Where the neutral bushing of a transformer passes the tank's steel cover, the joint between porcelain and cover must hold oil in and rain out.

- Cover: flat, painted, with a 28 mm hole.
- Porcelain: a flat foot 52 mm across, above a spigot of 25 mm that goes down through the hole.
- Once the bushing is tightened, the foot stands 5 mm above the cover.
- The porcelain is fired, so its foot is not perfectly flat. The foot must nowhere touch the steel.
- The part should find its own place round the spigot during assembly.
- Pressure: up to 28 kPa, from a relief valve set at 25 kPa and the oil standing above the cover.
- Mineral oil near 100 °C at full load; outside air down to -25 °C.
- 600 a year, one for each transformer.

A flat rubber ring fills this joint, and its thickness is the main decision. At 6 mm free it is squeezed to 5 mm, which is 17%, or half a millimetre into each face. That takes up the unevenness of fired porcelain and keeps it off the steel.

Nitrile rubber withstands mineral oil. The outside is 52 mm, the same as the porcelain's foot, so all of the foot is supported.

The bore is 26 mm. It slips over the 25 mm spigot with 0.5 mm to spare all round, which centres the ring without a recess in the cover. It also reaches 1 mm past the edge of the 28 mm hole, so the hole's edge stays covered even if the ring sits slightly off centre.

The section is plain, so the ring is cut from strip with a steel-rule die. For 600 a year this is cheaper than a mould.

The model, in FreeCAD:

```python
"""Neutral gasket."""

import FreeCAD as App
import Part
from FreeCAD import Vector

NEUTRAL = dict(hole=28, foot_r=26)
LV_SEAT = 5
SQUEEZE = 1  # how much thinner the ring gets when tightened, half at each face
outside = 2 * NEUTRAL["foot_r"]
bore = NEUTRAL["hole"] - 2
height = LV_SEAT + SQUEEZE

piece = Part.makeCylinder(outside / 2, height)
piece = piece.cut(Part.makeCylinder(bore / 2, height + 2, Vector(0, 0, -1)))

result = piece
Part.show(result)
```
